We need the seal between the door and the dome of a 200 mm wafer pod, 8,000 a year. The latch is turned by a weak port drive and can spare only some 30 N for the whole loop.

The dome carries a bead, 0.8 mm wide at its tip, that follows a rectangle of 251 x 260.5 mm with R11 corners. Take this line as the datum. The door's groove runs from 5.9 inside it to 3 outside it and is 3.9 deep. A rib 2 high on the groove's floor leaves a slot 2.4 wide along the inner wall. With the latch shut, the bead's tip stands 0.9 below the groove's rim, and 0.6 midway between latches when the pod is carried full.

The pod holds clean nitrogen at up to 15 mbar. It is washed in DI water and dried at 60 °C. The seal is fitted and changed by hand, without glue or grease.

Force decides the section. The loop is 1.0 m long, and a solid strip 3.9 high, squeezed by 0.9, would need about 3.6 MPa x 0.23 x 0.8 mm = 0.66 N/mm, or 660 N. So the bead bends a lip instead. The lip is 1.2 thick and reaches from the foot to 2 mm beyond the bead's line, with 2.7 of free room under the bead. The estimate is some 30 N for the whole loop, still to be tested, as is leakage at 15 mbar where the bend falls to 0.6.

The foot stands in the 2.4 slot. It is 2.2 wide at the bottom, so it starts easily, and swells to a 3.1 barb 1.2 higher up. The squeezed barb holds it without glue, and it can still be pulled out by hand.

The material is FKM, which stands the hot drying and the water. It is compression moulded as one closed loop, so there is no joint to leak. The mould parts under the lip, which keeps flash off the sealing face.

The model, in OpenSCAD:

```openscad
// Gasket. A barbed foot and a flat lip, in FKM of 60 Shore A: the whole loop seals under about 30 N.

$fn = 96;

WALL = 2.5;
DECK_Z = 20.7;
PLATE_Z = 11.3;
PLATE_T = 3;
SEAL_W = 251;
SEAL_D = 260.5;
SEAL_R = 11;
FOOT_IN = -5.9;
FOOT_OUT = -3.5;
LIP_OUT = 2;
GROOVE_Z = PLATE_Z + PLATE_T + WALL;
LIP_T = 1.2;

BARB_H = 1.2;
BARB_TAPER = 20;

height = DECK_Z - GROOVE_Z;
eps = 0.01;

// The area inside an offset of the sealing line.
module seal_area(out) {
    offset(r = SEAL_R + out)
        square([SEAL_W - 2 * SEAL_R, SEAL_D - 2 * SEAL_R], center = true);
}

// A closed band between two offsets of the sealing line.
module seal_band(inner, outer) {
    difference() {
        seal_area(outer);
        seal_area(inner);
    }
}

// A block whose side slopes from one offset of the sealing line to another.
module seal_taper(out1, out2, h) {
    hull()
        for (x = [-1, 1], y = [-1, 1])
            translate([x * (SEAL_W / 2 - SEAL_R), y * (SEAL_D / 2 - SEAL_R), 0])
                cylinder(r1 = SEAL_R + out1, r2 = SEAL_R + out2, h = h);
}

// The foot's barb widens upwards on both sides.
module barb() {
    slope = tan(BARB_TAPER);
    inner = FOOT_IN + 0.1;
    outer = FOOT_OUT - 0.1;
    difference() {
        seal_taper(outer, outer + BARB_H * slope, BARB_H);
        translate([0, 0, -eps])
            seal_taper(inner + eps * slope, inner - (BARB_H + eps) * slope, BARB_H + 2 * eps);
    }
}

union() {
    barb();
    translate([0, 0, BARB_H])
        linear_extrude(height - BARB_H)
            seal_band(FOOT_IN - 0.1, FOOT_OUT + 0.1);
    translate([0, 0, height - LIP_T])
        linear_extrude(LIP_T)
            seal_band(FOOT_OUT, LIP_OUT);
}
```
